This piece is the middle of the bar above a toy car's windscreen, which ties the two roof rails together. The child assembles it by hand.

Datum is the middle of the bar, on its axis. A cross axle comes in from each side, 4.72 mm across with 1.8 mm arms, and its tip stops 4.1 mm from the datum. The next pieces on those axles begin 12.1 mm out. At the datum itself, the piece must also accept one of our standard pins, upright: 4.85 mm hole, 7.8 mm long, with 6.2 x 0.8 mm counterbores at both ends.

Children will carry the car by this bar. That puts 6 N upward at the middle, with the rails holding 28 mm out on each side. Indoor use, 50,000 a year.

Three holes meet here: two along the bar and one across it. I mould it in ABS, with the mould halves forming the upright hole and a slide forming each axle socket.

A 7.4 mm ring surrounds the pin hole, and a 7.3 mm barrel runs out 11.9 mm on each side, 0.2 mm short of its neighbour. The sockets are 7.9 mm deep. They end 4.0 mm from the middle, which leaves 1.6 mm of wall to the pin hole.

Each socket is 1.85 mm wide for the 1.8 mm arms, but one slot narrows to 1.73 mm at its inner corners. With the draft, only the innermost 3 mm grips, so a child can push the axle home.

Carrying the car bends the middle with 6 x 56 / 4 = 84 N mm. Beside the hole the section modulus is about 18 mm³, so ABS sees under 5 MPa.

The part in CadQuery (millimetres):

```python
"""Straight connector."""

import math
import cadquery as cq

PITCH = 8
GAP = 0.1  # every piece ends this far inside its grid cell
THICK = PITCH - 2 * GAP  # along a hole
WIDE = 7.4
HOLE_D = 4.85  # at its waist; the draft opens it to 4.9
COUNTERBORE_D, COUNTERBORE_DEPTH = 6.2, 0.8
CROSS_D, CROSS_ARM = 4.8, 1.85
CROSS_GRIP = 1.73  # one slot narrows to this at its inner corners and the other is clear, so the hub gives and a hand slides it on
TUBE_D = 7.3
TUBE_FLATS = 6.9
DRAFT = 0.6
SLOPE = math.tan(math.radians(DRAFT))
OVER = 0.3  # cutters run this far past a face


def pin_hole():
    """The system's pin hole along z, counterbored at both ends."""
    r, floor, end = HOLE_D / 2, THICK / 2 - COUNTERBORE_DEPTH, THICK / 2 + OVER
    half = [(r + SLOPE * floor, floor), (COUNTERBORE_D / 2, floor), (COUNTERBORE_D / 2 + SLOPE * (end - floor), end), (0, end)]
    return (
        cq.Workplane("XZ")
        .polyline([(x, -z) for x, z in half[::-1]] + [(r, 0)] + half)
        .close()
        .revolve(360, (0, 0, 0), (0, 1, 0))
    )


def cross_section(grow=0.0):
    """The outline of the cross hole, with every side moved out by grow."""
    r, arm, grip = CROSS_D / 2, CROSS_ARM / 2, CROSS_GRIP / 2
    lean = (arm - grip) / (r - arm)
    rise = grow * (lean + math.hypot(1, lean))  # the leaning sides' corners move this far in y
    x0, x1, y1 = arm + grow, r + grow, r + grow
    half = [(x0, -y1), (x0, -grip - rise), (x1, -arm - rise), (x1, arm + rise), (x0, grip + rise), (x0, y1)]
    return half + [(-x, -y) for x, y in half]


ARM = 1.5 * PITCH - GAP


def arm_socket(depth):
    """The system's cross hole: its mouth is at x = ARM, and it narrows inward."""
    return (
        cq.Workplane("YZ", origin=(ARM - depth, 0, 0))
        .polyline(cross_section())
        .close()
        .workplane(offset=depth + OVER)
        .polyline(cross_section(SLOPE * (depth + OVER)))
        .close()
        .loft(ruled=True)
    )


def ring(length=THICK):
    """The round body about one hole, drafted both ways from z = 0."""
    r, h = WIDE / 2, length / 2
    end = r - SLOPE * h
    return (
        cq.Workplane("XZ")
        .polyline([(0, -h), (end, -h), (r, 0), (end, h), (0, h)])
        .close()
        .revolve(360, (0, 0, 0), (0, 1, 0))
    )


def tube():
    """The connector's barrel along x, with two flats and four facets."""
    flats = cq.Workplane("XY").box(3 * PITCH, TUBE_D + 1, TUBE_FLATS)
    facets = cq.Workplane("XY").box(3 * PITCH, TUBE_FLATS, TUBE_FLATS).rotate((0, 0, 0), (1, 0, 0), 45)
    return (
        cq.Workplane("YZ")
        .circle(TUBE_D / 2)
        .extrude(ARM, both=True)
        .intersect(flats)
        .intersect(facets)
    )


socket = arm_socket(THICK + GAP)

result = (
    ring()
    .union(tube())
    .cut(pin_hole())
    .cut(socket)
    .cut(socket.rotate((0, 0, 0), (0, 0, 1), 180))
)
```
